The left battery of a walking robot, 1.5 kg, slides down beside the back frame and must land on a seat that connects and latches it. Measure outward from the frame's side face, down from the pack's underside and back from the frame's front. The seat holds a socket block of 20 × 10 × 14 mm, centred 31 mm out and 26 mm back, whose 5 mm lead leaves toward the frame 10 mm down. A tongue on the pack, 14 mm wide, reaches 20 mm down between 34 and 39 mm back. Its 5 mm hole lies 31 mm out and 9 mm down, for an M8 × 1 spring plunger worked from behind: nose 4 mm, reaching 19 mm from its shoulder, travel 4 mm, nut 13 mm across flats and 4 mm thick. M4 threads in the frame lie 14 mm back, 7 and 21 mm down. 100 a year.

Pockets enter this block from the top, the back and both sides. Milling would take several set-ups and a mould several slides; printed in nylon powder, all of them come at once, and 100 a year pay for no tool.

The body is 47 mm wide, 28 mm high and 46 mm deep, and the pack rests on its top. The socket's pocket has 0.1 mm a side for glue, and a passage 8 × 12 mm takes its lead to the frame. The lead leaves the socket's side, so 6 mm of nylon left over the passage would keep the socket from going in with its lead on. A slot 7 mm wide, from 23 to 30 mm back, therefore opens the passage to the top along its whole length. The tongue's pocket has 0.4 mm a side, and its mouth flares so that the pack finds it blind.

The plunger's shoulder sits on a round boss 54.6 mm back. Its nose then reaches to 35.6 mm, 3.4 mm into the tongue, and pulled back by 4 mm it clears. Nylon threads would wear, so the metal nut slides into a slot from the outer side, which keeps it from turning. Two counterbored holes leave 4 mm under the M4 heads.

CAD program (build123d, mm):

```python
"""Battery dock left. Seen from behind, X runs to the right from the frame's middle, and the frame's left side face is at X = -75.
Y runs up, with the pack's underside at Y = 245, and Z runs back from the frame's front."""

import math
from functools import cache
from build123d import *

CORNER = 5.5
SPINE_HALF = 75
BATTERY_Y = (245, 528)
TEE_Z = 14
DOCK_Y, DOCK_Z, DOCK_SCREWS, SOCKET_AT, LATCH_AT, LATCH_SEAT, LATCH_NUT = 217, (3, 49), (224, 238), (106, 26), (106, 236), 54.6, 42.5
TONGUE_END = 225
TONGUE_HALF = 7
TONGUE_Z = (34, 39)
LOW = (Align.CENTER, Align.CENTER, Align.MIN)
CUT = Mode.SUBTRACT
Z = Vector(0, 0, 1)


def outline(*nodes):
    """A sketch through corners (x, y), rounded corners (x, y, radius) and discs, counterclockwise."""
    nodes = [(*n, 0, 0)[:4] for n in nodes]
    runs = []
    for a, b in zip(nodes, nodes[1:] + nodes[:1]):
        span = Vector(b[0] - a[0], b[1] - a[1])
        way = span.normalized().rotate(Axis.Z, math.degrees(math.asin((a[3] - b[3]) / span.length)))
        runs.append([Vector(a[:2]) + way.cross(Z) * a[3], Vector(b[:2]) + way.cross(Z) * b[3], way])
    for node, before, after in zip(nodes, runs[-1:] + runs, runs):
        setback = node[2] * math.tan(math.radians(before[2].get_angle(after[2])) / 2) if node[2] else 0
        before[1], after[0] = before[1] - before[2] * setback, after[0] + after[2] * setback
    with BuildSketch() as sketch:
        with BuildLine():
            for before, after in zip(runs[-1:] + runs, runs):
                if (after[0] - before[1]).length > 1e-6:
                    TangentArc(before[1], after[0], tangent=before[2])
                if (after[1] - after[0]).length > 1e-6:
                    Line(after[0], after[1])
        make_face()
    return sketch.sketch


def oblong(x0, x1, y0, y1, radius=0):
    return outline((x0, y0, radius), (x1, y0, radius), (x1, y1, radius), (x0, y1, radius))


def both_sides(*half):
    """An outline that is symmetric about Y, from its +X half, bottom to top."""
    return outline(*half, *[(-n[0], *n[1:]) for n in half[::-1] if n[0]])


def slab(sketch, low, high, mode=Mode.ADD, plane=Plane.XY):
    """Extrudes a sketch between two heights over a plane."""
    return extrude(plane.offset(low) * sketch, amount=high - low, dir=plane.z_dir, mode=mode)


def rounds(diameter, low, high, spots=((0, 0),), mode=Mode.ADD, plane=Plane.XY):
    """Round bosses or holes between two heights over a plane."""
    with Locations(*[plane * Pos(x, y, low) for x, y in spots]):
        Cylinder(diameter / 2, high - low, align=LOW, mode=mode)


@cache
def make_battery_dock_right():
    top = BATTERY_Y[0]
    with BuildPart() as dock:
        slab(outline((SPINE_HALF, DOCK_Y), (122, DOCK_Y, 12), (122, top), (SPINE_HALF, top)), *DOCK_Z)
        slab(oblong(SOCKET_AT[0] - 10.1, SOCKET_AT[0] + 10.1, SOCKET_AT[1] - 5.1, SOCKET_AT[1] + 5.1), -top, -top + 14, CUT, Plane.XZ)
        mouth = both_sides((TONGUE_HALF + 0.4, TONGUE_END - 1), (TONGUE_HALF + 0.4, top - CORNER), (TONGUE_HALF + 0.4 + CORNER, top))
        slab(Pos(LATCH_AT[0], 0) * mouth, TONGUE_Z[0] - 0.4, TONGUE_Z[1] + 0.4, CUT)
        slab(oblong(top - 14, top - 6, 22, 34), SPINE_HALF, SOCKET_AT[0] - 9, CUT, Plane.YZ)  # way for the leads
        slab(oblong(top - 7, top, 23, 30), SPINE_HALF, SOCKET_AT[0] - 9, CUT, Plane.YZ)  # open to the top: the socket goes in with its lead on
        rounds(16, DOCK_Z[1], LATCH_SEAT, [LATCH_AT])
        rounds(8.4, 39, LATCH_SEAT, [LATCH_AT], CUT)
        slab(oblong(LATCH_AT[0] - 7.8, 130, LATCH_AT[1] - 6.7, LATCH_AT[1] + 6.7), LATCH_NUT - 0.4, LATCH_NUT + 4, CUT)  # the latch's nut slides in
        rounds(4.5, SPINE_HALF, 130, [(y, TEE_Z) for y in DOCK_SCREWS], CUT, Plane.YZ)
        rounds(8.6, SPINE_HALF + 4, 130, [(y, TEE_Z) for y in DOCK_SCREWS], CUT, Plane.YZ)
    return dock.part


piece = make_battery_dock_right()
plane = Plane.YZ

with BuildPart() as other:
    mirror(piece, about=plane)

result = other.part
```
